Design the left temple of a pair of X-ray protective glasses. It holds the glasses on the head and carries a lead shield beside the eye.

Measure from the hinge pivot, which leans 2.7 degrees in at the top: outward, rearward, up.
- Hinge leaf: a plate 1 mm thick, 5 high and 12 long, its inner face 1.2 mm outside the pivot, with two dovetails standing 1.1 mm outward.
- Shield: 0.6 mm thick, from 2 to 27.5 mm behind the pivot, from 9.6 mm below the pivot to 8.2 above it in front, and from 11 below to 3.5 above behind. Its inner face starts 0.4 mm outside the pivot and runs outward by 2 degrees.
- The front's side wall ends 5 mm behind the pivot and occupies 2.5 to 4.8 mm outside it there. The open temple stops there, and the shield must lap inside the wall.
- The ear is about 70 mm back.

Spreading puts 2.3 N outward on the tip, 116 mm back. Pressure on the head may not exceed 2 N. Expect daily disinfectant.

This arm is a spring as well as a shield holder, so its thickness is the main choice. I mould it in copolyester, which bears disinfectant, over the hinge leaf, whose dovetails lock into the plastic.

The outer face runs on from the front's wall. The inner face follows the shield's 2 degrees and, from 30 to 38 mm back, eases outward by a further 0.3 mm, so the arm thins from about 4.2 mm at the shoulder to 2.3 mm at 54 mm back. From there it bows inward on a 95 mm radius and drops behind the ear to a rounded tip.

At 68 mm back it is 8.7 mm high, and 2.3 N at the tip gives about 16 MPa against a yield of 43. A thicker arm would be stronger but would press harder: with 2.6 mm in the bow, it would press on the head with the same 2.3 N that spreads it, 0.3 over the limit. That is why the inner face eases outward. About three quarters of the arm's give lies behind the shield, and the thinner section gives about 1.4 times as much there. The same spread then takes 2.3 / (0.25 + 0.75 × 1.4), or about 1.8 N, at a stress near 13 MPa.

The shield lies in a recess 0.8 mm deep, which leaves 0.2 mm for elastic adhesive. It is open along the sideways draw. In front, a lip 1 mm thick and 3 mm long carries the shield inside the wall, with 0.15 mm of clearance, while the shoulder behind it makes the stop.

CAD program (FreeCAD, mm):

```python
"""Left temple.

x runs outward, y rearward and z up, from the middle of the front's face and the bottom of its rims; the hinge pivot is at (67, 24, 31).
The wing is the front's side wall.
"""

from math import atan, cos, degrees, radians, sin, sqrt, tan
import FreeCAD as App
import Part
from FreeCAD import Vector

BROW = [(0, 40.4), (6, 40.9), (17.5, 43.7), (29, 45.8), (40, 46.5), (55, 45.5), (66, 43.3)]
CORNER = (71.8, 41.9)
HEEL = (72.8, 20.9)
DRAFT = 1
PIVOT_X, PIVOT_Y, PIVOT_Z = 67, 24, 31
LEAF_T = 1
LEAF_H = 5
PLATE_L = 12
DOVETAILS, DOVETAIL = (7.5, 11), (1.2, 2, 1.1)  # on the temple leaf: neck, head and height
LAP_Y, SEAM_Y = PIVOT_Y + 2, PIVOT_Y + 5  # the temple's lip begins; the wing ends, and the open temple butts against it
TEMPLE_SHIELD = [(PIVOT_Y, 21.5), (49.5, 20), (51.5, 34.5), (PIVOT_Y, 39.6)]  # cut off where the lip begins
SHIELD_T = 0.6  # 0.5 of lead, sealed in plastic film
SHIELD_R = 0.5
GLUE, SHIELD_ROOM = 0.2, 0.15  # elastic adhesive under each shield, and room round it
OUTER_X = 71.8  # at the height of the pivot
TEMPLE_IN, TOE = 0.4, 2  # the inner face begins this far outside the pivot and runs outward, so that the temple thins
THIN, THIN_FROM, THIN_TO = 0.3, 21, 13  # behind the shield it eases further outward, to press less; from and to are ahead of its bow
LAP_GAP = 0.15  # between the temple's lip and the wing
BEND_Y, BEND_R = 78, 95  # straight to 54 mm behind the pivot, a little short of the ear, then bowed round the head
TOP_EDGE = [(LAP_Y, 41.6), (37, 38.6), (54, 35.9), (88.5, 32.2), (109, 27.9), (126.5, 20.8), (137.2, 12.9), (146, 2.3)]
LOW_EDGE = [(141.4, -1.3), (134.3, 8.3), (124, 16.2), (110, 21.2), (92, 22.9), (73, 21.7), (56, 19), (42, 18.6), (LAP_Y, 20.1)]
TIP_R = 2.7
OUTER_R, INNER_R = 1.1, 0.6  # along the edges; both must fit on the thin tip
BOW = 65  # degrees of the bow from which the temple is cut
LEAN = (HEEL[0] - CORNER[0]) / (CORNER[1] - HEEL[1])  # end pieces, hinges and temples lean in at the top
TOP_Z = max(z for _, z in BROW)
SEAT = GLUE + SHIELD_T
TEMPLE_FLOOR = TEMPLE_IN + SEAT
WING_IN = TEMPLE_FLOOR + LEAF_T + LAP_GAP
HINGE = App.Placement(Vector(PIVOT_X, PIVOT_Y, PIVOT_Z), App.Rotation(Vector(0, 1, 0), -degrees(atan(LEAN))))
TOED = HINGE * App.Placement(Vector(0, 0, 0), App.Rotation(Vector(0, 0, 1), -TOE))  # at the left pivot, with y along the inner faces of wing and temple


def side(offset):
    """The plane of the left shields, that far outside the pivot."""
    return TOED * App.Placement(Vector(offset, -PIVOT_Y, -PIVOT_Z), App.Rotation())


def temple_wall():
    """The temple's course, straight and then bowed, as a leaning wall between its inner and outer face."""
    centre_x, centre_y = OUTER_X - BEND_R - PIVOT_X, BEND_Y - PIVOT_Y
    inner_r = TEMPLE_IN - centre_x * cos(radians(TOE)) + centre_y * sin(radians(TOE))
    thin_r = inner_r + THIN

    def at(radius, angle, back=0):
        """The point at that angle of the bow, or that far back along the tangent there."""
        c, s = cos(radians(angle)), sin(radians(angle))
        return Vector(centre_x + radius * c + back * s, centre_y + radius * s - back * c, -2 * TOP_Z)

    # the inner face eases outward in two equal arcs, tangent to each other and to the straights
    run, rise = (THIN_FROM - THIN_TO) / 2, THIN / 2
    ease_r = (run**2 + rise**2) / (2 * rise)
    sag = ease_r - sqrt(ease_r**2 - (run / 2) ** 2)

    front_in = at(inner_r, -TOE, BEND_Y)
    ease_start = at(inner_r, -TOE, THIN_FROM)
    ease_middle = at(inner_r + rise, -TOE, THIN_FROM - run)
    ease_end = at(thin_r, -TOE, THIN_TO)
    bow_in, end_in = at(thin_r, -TOE), at(thin_r, BOW)
    end_out, bow_out = at(BEND_R, BOW), at(BEND_R, 0)
    front_out = at(BEND_R, 0, BEND_Y)
    course = [
        Part.LineSegment(front_in, ease_start),
        Part.Arc(ease_start, at(inner_r + sag, -TOE, THIN_FROM - run / 2), ease_middle),
        Part.Arc(ease_middle, at(thin_r - sag, -TOE, THIN_TO + run / 2), ease_end),
        Part.LineSegment(ease_end, bow_in),
        Part.Arc(bow_in, at(thin_r, BOW / 2), end_in),
        Part.LineSegment(end_in, end_out),
        Part.Arc(end_out, at(BEND_R, BOW / 2), bow_out),
        Part.LineSegment(bow_out, front_out),
        Part.LineSegment(front_out, front_in),
    ]
    outline = Part.Wire([curve.toShape() for curve in course])
    wall = Part.Face(outline).extrude(Vector(0, 0, 4 * TOP_Z))
    wall.Placement = HINGE
    return wall


def temple_profile():
    """The side profile, with both corners of the tip rounded."""
    top, low = Part.BSplineCurve(), Part.BSplineCurve()
    top.interpolate([Vector(0, y, z) for y, z in TOP_EDGE])
    low.interpolate([Vector(0, y, z) for y, z in LOW_EDGE])
    across = Vector(1, 0, 0)
    corner = top.value(top.LastParameter)
    inward = (low.value(low.FirstParameter) - corner).normalize().cross(across)

    def round_off(curve, inner, outer):
        """Where the rounding leaves the edge, as a parameter of its curve, and the rounding's centre."""
        edge = curve.toShape()
        for _ in range(40):
            middle = (inner + outer) / 2
            centre = edge.valueAt(middle) + edge.tangentAt(middle).cross(across) * TIP_R
            if (centre - corner).dot(inward) > TIP_R:
                inner = middle
            else:
                outer = middle
        return middle, centre

    def arc(start, centre, end):
        halfway = centre + (start + end - centre * 2).normalize() * TIP_R
        return Part.Arc(start, halfway, end).toShape()

    top_end, top_centre = round_off(top, top.FirstParameter, top.LastParameter)
    low_start, low_centre = round_off(low, low.LastParameter, low.FirstParameter)
    tip_top, tip_low = top_centre - inward * TIP_R, low_centre - inward * TIP_R
    outline = Part.Wire(
        [
            top.toShape(top.FirstParameter, top_end),
            arc(top.value(top_end), top_centre, tip_top),
            Part.LineSegment(tip_top, tip_low).toShape(),
            arc(tip_low, low_centre, low.value(low_start)),
            low.toShape(low_start, low.LastParameter),
            Part.LineSegment(low.value(low.LastParameter), top.value(top.FirstParameter)).toShape(),
        ]
    )
    return Part.Face(outline)


def normal_x(face):
    """How far the middle of the face looks outward."""
    u0, u1, v0, v1 = face.ParameterRange
    return face.normalAt((u0 + u1) / 2, (v0 + v1) / 2).x


def make_left_temple():
    """The side profile cut from the bowed wall, with the lip that laps the wing, the shield's recess and the leaf's bed."""
    blank = temple_profile().extrude(Vector(2 * OUTER_X, 0, 0))
    temple = blank.common(temple_wall())
    for way, radius in ((1, OUTER_R), (-1, INNER_R)):
        flanks = [face for face in temple.Faces if way * normal_x(face) > 0.85]
        edges = [edge for face in flanks for edge in face.Edges if not isinstance(edge.Curve, Part.Line)]
        temple = temple.makeFillet(radius, edges)

    # rebate for the wing's end
    outside = Part.makeBox(2 * OUTER_X, 4 * OUTER_X, 4 * OUTER_X, Vector(0, -2 * OUTER_X, -2 * OUTER_X))
    outside.Placement = side(WING_IN - LAP_GAP)
    rebate = outside.common(
        Part.makeBox(4 * OUTER_X, 2 * SEAM_Y, 4 * TOP_Z, Vector(-2 * OUTER_X, -SEAM_Y, -2 * TOP_Z))
    )
    # open to the front
    corners = [Vector(0, y, z) for y, z in TEMPLE_SHIELD]
    core = Part.Face(Part.makePolygon(corners + corners[:1])).makeOffset2D(-SHIELD_R)
    depth = 2 * SEAT
    floor = core.makeOffset2D(SHIELD_R + SHIELD_ROOM).Wires[0]
    mouth = core.makeOffset2D(SHIELD_R + SHIELD_ROOM + depth * tan(radians(4 * DRAFT))).Wires[0]
    mouth.translate(Vector(-depth, 0, 0))
    recess = Part.makeLoft([floor, mouth], True, True)
    recess.Placement = side(TEMPLE_FLOOR)

    leaf = make_temple_leaf()
    leaf.Placement = TOED
    return temple.cut(rebate).cut(recess).cut(leaf)


def make_temple_leaf():
    """A plate with two dovetail anchors."""
    neck, head, height = DOVETAIL
    back = TEMPLE_FLOOR + LEAF_T
    outline = [(TEMPLE_FLOOR, 0), (back, 0)]
    for y in DOVETAILS:
        outline += [
            (back, y - neck / 2),
            (back + height, y - head / 2),
            (back + height, y + head / 2),
            (back, y + neck / 2),
        ]
    outline += [(back, PLATE_L), (TEMPLE_FLOOR, PLATE_L), (TEMPLE_FLOOR, 0)]
    plate = Part.makePolygon([Vector(x, y, -LEAF_H / 2) for x, y in outline])
    return Part.Face(plate).extrude(Vector(0, 0, LEAF_H))


result = make_left_temple()
Part.show(result)
```
